A cart's front axle is a box beam, deepest at its central pivot, and it needs its bottom plate. The two webs have outer faces 100 mm apart. Measured from the pivot, their lower edge lies 75 mm below it out to 110 mm each side, rises straight to 128 mm above it at 530 mm, and runs level from there to 140 mm round kingpin bosses centred at 750 mm. The beam's top plate starts 197 mm above the pivot. Each wheel pushes its boss up with at most 27 kN. On the level parts, 602 mm out, stand 30 mm steering stop pins that take about 20 kN. Water and dirt get into the box from above. 60 a year.

Wheels pushing up at both ends put this plate in tension. At the middle 27 kN x 0.75 m = 20 kN m, over 280 mm of depth, pulls it with 72 kN. The pull is greatest at the outer bends, 530 mm out, where the beam is only 77 mm deep between the middles of its plates: 27 kN x 0.22 m = 5.9 kN m makes 77 kN there, which is 86 kN along the slope.

I use one strip of 8 mm S355, 120 mm wide. Without any help from the webs the stress is 83 MPa on the 864 mm² left beside the drain hole and 90 MPa on the full 960 mm² at the outer bends, both far below the yield of 355 MPa, and 10 mm stays outside each web for welding. A single strip bent four times by about 26° follows the webs, so no butt weld crosses the tension side. The bends have a 20 mm inside radius.

The laser cuts the arcs that fit round the bosses with 0.2 mm of gap, and a 12 mm drain at the lowest point in the middle. The level ends give the stop pins a flat face to be welded to.

The model, in FreeCAD:

```python
"""Rocker belly flange."""

import math
import FreeCAD as App
import Part
from FreeCAD import Vector

SIDES = (1, -1)  # right, left
FIT_UP = 0.2  # gap where a cut edge meets a turned piece
FRONT_TRACK = 1500
KINGPIN_X = FRONT_TRACK / 2
ROCKER_W = 120
FLANGE_T = 8
FLANGE_BEND = 20
WEB_TOP, WEB_END, WEB_BELLY = 197, 128, -75  # above the pivot
BELLY_X, KNEE_X, FLANGE_X = 110, 530, 705
BELLY_SLOPE = math.atan2(WEB_END - WEB_BELLY, KNEE_X - BELLY_X)
DRAIN = 12
BOSS = [(140, 91)]


def holes(shape, d, z0, z1, spots=((0, 0),)):
    """Cuts upright round holes in the shape."""
    return shape.cut([Part.makeCylinder(d / 2, z1 - z0, Vector(x, y, z0)) for x, y in spots])


def belly_side(drop, end):
    """The rocker's lower edge seen along y, at drop under the webs' lower edge."""
    slide = drop * math.tan(BELLY_SLOPE / 2)
    edge = [(BELLY_X + slide, WEB_BELLY - drop), (KNEE_X + slide, WEB_END - drop), (end, WEB_END - drop)]
    return [Vector(x, -ROCKER_W / 2, z) for x, z in [(-x, z) for x, z in reversed(edge)] + edge]


def bend(shape, corners, radius):
    """Rounds the edges that run along y from the given corners."""
    middles = [p + Vector(0, ROCKER_W / 2, 0) for p in corners]
    edges = [e for e in shape.Edges if any(e.CenterOfMass.distanceToPoint(m) < 0.01 for m in middles)]
    return shape.makeFillet(radius, edges)


outer = belly_side(FLANGE_T, FLANGE_X)
inner = belly_side(0, FLANGE_X)
strip = Part.Face(Part.makePolygon(outer + inner[::-1] + outer[:1]))
flange = strip.extrude(Vector(0, ROCKER_W, 0))
for drop, side in ((FLANGE_T, outer), (0, inner)):
    flange = bend(flange, [side[1], side[4]], FLANGE_BEND + FLANGE_T - drop)
    flange = bend(flange, [side[2], side[3]], FLANGE_BEND + drop)
flange = holes(flange, BOSS[0][0] + 2 * FIT_UP, 0, WEB_TOP, [(s * KINGPIN_X, 0) for s in SIDES])
flange = holes(flange, DRAIN, WEB_BELLY - FLANGE_T, WEB_BELLY)

result = flange
Part.show(result)
```
